Front panel for the camera head of an indoor robot. It closes the head around a depth camera and hides the wiring behind.

Datum: the camera's centre, seen from the front.
- Camera: 139 × 27 mm with fully rounded ends. Its glass is flush with the head's front, and nothing may cover it.
- Seat: a recess 2 mm deep in a black plastic shell, 214 mm wide, from 28 mm below the datum to 24 mm above. The upper corners have a 19 mm radius and the lower ones are square. The shell is printed, so its edges vary by a few tenths. The recess's floor is only a ledge 1.5 mm wide along the sides and the top; behind it the head is open. At the bottom the panel stands on the head's aluminium base, whose front wall is 4 mm thick, with no ledge behind it.
- The panel should look like dark glass and let no wiring show.
- No load beyond a wipe with a cloth.
- One for each robot, 100 a year, with no money for a mould.

Dark glass without the weight or the risk of splinters means acrylic. A tinted sheet would still let the wiring show through, so this one is opaque black with a gloss face. The 2 mm recess takes 2 mm sheet, which then lies flush. Laser cutting leaves a glossy, smooth edge, and that matters because the camera opening is seen from close by.

The panel is 213.2 mm wide and 51.6 mm high. That leaves 0.4 mm at the sides and the top for the printed shell's scatter. The upper corners are 18.6 mm in radius, so the gap stays even round them.

The opening is 140 × 28 mm with full round ends, 0.5 mm clear of the camera all round. The camera looks out through it, so the black sheet never touches the picture. The narrowest strip left, above the camera, is 9.6 mm, stiff enough to handle before the panel is stuck in.

The glue holds on 1.1 mm of the ledge, at the sides and the top only. No ledge backs the lower edge: with the glue alone, even with rigid ends, the 14 mm strip below the camera would give by 5 × 112³ / (192 × 3000 × 9.3) = 1.3 mm under a wipe of 5 N, and that would work at the glue. So a bead of neutral silicone, 2 mm wide and 2 mm high, also ties the lower edge to the base, over the camera's width. It is laid on the rear half of the 4 mm wall just before the panel goes in. At a shear modulus of 0.4 N/mm², 40 mm of it are enough to hold the edge to 5 × 2 / (0.4 × 2 × 40) = 0.3 mm under the same wipe.

When the shell has to come off, the bead must be cut first, since a pull on all of it could crack the strip. The unscrewed shell lifts by 0.4 mm within the camera's clearance, and a razor blade goes in under the panel. A new bead is laid when the shell goes back.

The model, in FreeCAD:

```python
"""Head face. The camera's centre, the brief's datum, lies at x 0, y -60, z 86; z points up and the front faces -Y."""

import FreeCAD as App
import Part
from FreeCAD import Vector

GAP = 0.5
HEAD_X = 108
HEAD_Y0 = -60
HEAD_SPLIT = 58
HEAD_Z1 = 111
HEAD_TOP_R = 20
FACE_T = 2
EYE, EYE_Z = (139, 27, 26), 86


def slot(w, h, u, v):
    """A face with round ends in the plane y = HEAD_Y0, centred on x = u, z = v."""
    r = h / 2
    s = w / 2 - r

    def point(du, dv):
        return Vector(u + du, HEAD_Y0, v + dv)

    edges = [
        Part.LineSegment(point(-s, -r), point(s, -r)).toShape(),
        Part.Arc(point(s, -r), point(s + r, 0), point(s, r)).toShape(),
        Part.LineSegment(point(s, r), point(-s, r)).toShape(),
        Part.Arc(point(-s, r), point(-s - r, 0), point(-s, -r)).toShape(),
    ]
    return Part.Face(Part.Wire(edges))


def make_head_face():
    """Glued to the shell's ledge; a silicone bead behind the lower edge, not drawn, ties it to the base."""
    x, top, r = HEAD_X - 1.4, HEAD_Z1 - 1.4, HEAD_TOP_R - 1.4
    plate = Part.makeBox(2 * x, FACE_T, top - HEAD_SPLIT, Vector(-x, HEAD_Y0, HEAD_SPLIT))
    corners = [e for e in plate.Edges if e.Length < FACE_T + 0.01 and e.CenterOfMass.z > top - 0.01]
    plate = plate.makeFillet(r, corners)
    eye = slot(EYE[0] + 2 * GAP, EYE[1] + 2 * GAP, 0, EYE_Z).extrude(Vector(0, FACE_T, 0))
    return plate.cut(eye)


result = make_head_face()
Part.show(result)
```
